We need a cap that hides the axle nut of a mower's drive wheel and keeps grass out of the hub. It must come off for service without damage.

Measure from the outer face of the wheel's web, outward along the axle. The nut and axle end reach 11.5 mm, within a 17 mm circle. The round hollow about them is 42 mm wide at the web. At 13 mm it opens with a ledge into a recess 54.6 mm across, whose rim is at 14.2 mm. The web is 3 mm thick and has three openings, 120° apart, each 6.6 mm wide and reaching from 16.1 to 19.1 mm radius. There is free space behind it.

The wheel turns slowly outdoors, in wet grass and sun. Two per mower, 60,000 a year.

The web's three openings suggest a snap fit, so the cap needs no screw. It is a 54 mm disc, 2 mm thick, that rests on the ledge and clears the axle end by 1.5 mm. I mould it in ASA for the sun.

Three hooks, about 5.6 mm wide at the tip and 1.6 mm thick, reach through the web, and their barbs catch 0.6 mm behind it. The hooks are long, some 16.5 mm from disc to barb, which keeps the bending mild: 1.5 x 1.75 x 0.6 / 16.5² = 0.6 % strain. The barb's holding face slopes by 45° to the web, so that a pull releases it. The wheel is ASA too, and dry ASA on ASA has a friction of about 0.6 to 0.75: a face at 33° would lock from tan 33° = 0.65, this one only from tan 45° = 1. Even at 0.75 it lets go at (1 + 0.75) / (1 - 0.75) = 7 times the 2 N or so that bend a hook aside, some 14 N.

The bevelled edge stands only 0.8 mm above the rim, which gives fingers nothing to pull by. So the disc's edge has a notch for a small screwdriver, 8 mm wide: 2.5 mm inward through the full thickness, then 2 mm further under the face, 1 mm high. It lies outside one of the hooks, so that the blade, levered over the rim, lifts that barb first. The notch ends over the ledge, so the hub stays closed.

The barbs are undercuts, and a slide in the mould frees each one. The notch lies over one of these slides and is open at the disc's edge, so that slide forms it too as it draws outward, and no further one is needed. The gate sits in a shallow dimple, 3 mm wide, in the middle of the face, where its mark stays below the surface.

The part in CadQuery (millimetres):

```python
"""Hub cap. z runs outward along the axle; the outer face of the wheel's web is at z = 16."""

import math
import cadquery as cq

WALL = 3
HUB_D = 54
HUB_Z = 31
WEB_Z = 16
CAP_DIMPLE = (3, 0.3)
CAP_T, CAP_HOOKS, HOOK_R, HOOK_W, HOOK_T, BARB, BARB_RAMP = 2, 3, 19, 6, 1.6, 0.6, 0.7  # the ramp makes the barb's holding face slope by 45°
NOTCH_W, NOTCH_L, NOTCH_UNDER = 8, 2.5, (2, 1)  # for a screwdriver: width, length through the full thickness, then length and height under the face


def lean(height, degrees):
    return abs(height) * math.tan(math.radians(degrees))


def across(corners, y0, y1):
    """A side profile of corners (x, z) carried from y0 to y1."""
    return cq.Workplane("XZ", origin=(0, y1, 0)).polyline(corners).close().extrude(y1 - y0)


def rib(length, z0, z1, tip):
    """A rib from the axle along x, tip thick at its free edge z0 and thicker toward its root z1."""
    root = tip + 2 * lean(z1 - z0, 0.6)
    return (
        cq.Workplane("YZ")
        .polyline([(-tip / 2, z0), (tip / 2, z0), (root / 2, z1), (-root / 2, z1)])
        .close()
        .extrude(length)
    )


catch, under = WEB_Z - WALL - 0.1, HUB_Z - CAP_T
cap = (
    cq.Workplane("XZ")
    .polyline([
        (0, under), (HUB_D / 2, under), (HUB_D / 2 - 0.1, HUB_Z - 0.7), (HUB_D / 2 - 0.9, HUB_Z),
        (CAP_DIMPLE[0] / 2 + 0.3, HUB_Z), (CAP_DIMPLE[0] / 2, HUB_Z - CAP_DIMPLE[1]), (0, HUB_Z - CAP_DIMPLE[1]),
    ])
    .close()
    .revolve(360, (0, 0, 0), (0, 1, 0))
)

hook = across([
    (HOOK_R - HOOK_T - 0.3, under + 0.5), (HOOK_R - HOOK_T, catch - 3), (HOOK_R - 0.5, catch - 3),
    (HOOK_R + 0.1 + BARB, catch - 0.9), (HOOK_R + 0.1 + BARB, catch - BARB_RAMP),
    (HOOK_R, catch), (HOOK_R, under + 0.5),
], -5, 5).intersect(rib(HUB_D, catch - 3.5, HUB_Z, HOOK_W - 0.4))
for k in range(CAP_HOOKS):
    cap = cap.union(hook.rotate((0, 0, 0), (0, 0, 1), k * 360 / CAP_HOOKS))

end, (further, high) = HUB_D / 2 - NOTCH_L, NOTCH_UNDER
notch = across([
    (end - further, under - 1), (HUB_D / 2 + 1, under - 1), (HUB_D / 2 + 1, HUB_Z + 1),
    (end, HUB_Z + 1), (end, under + high), (end - further, under + high),
], -5, 5)
cap = cap.cut(notch.intersect(rib(HUB_D, HUB_Z + 2, under - 2, NOTCH_W)))  # outside the first hook

result = cap
```
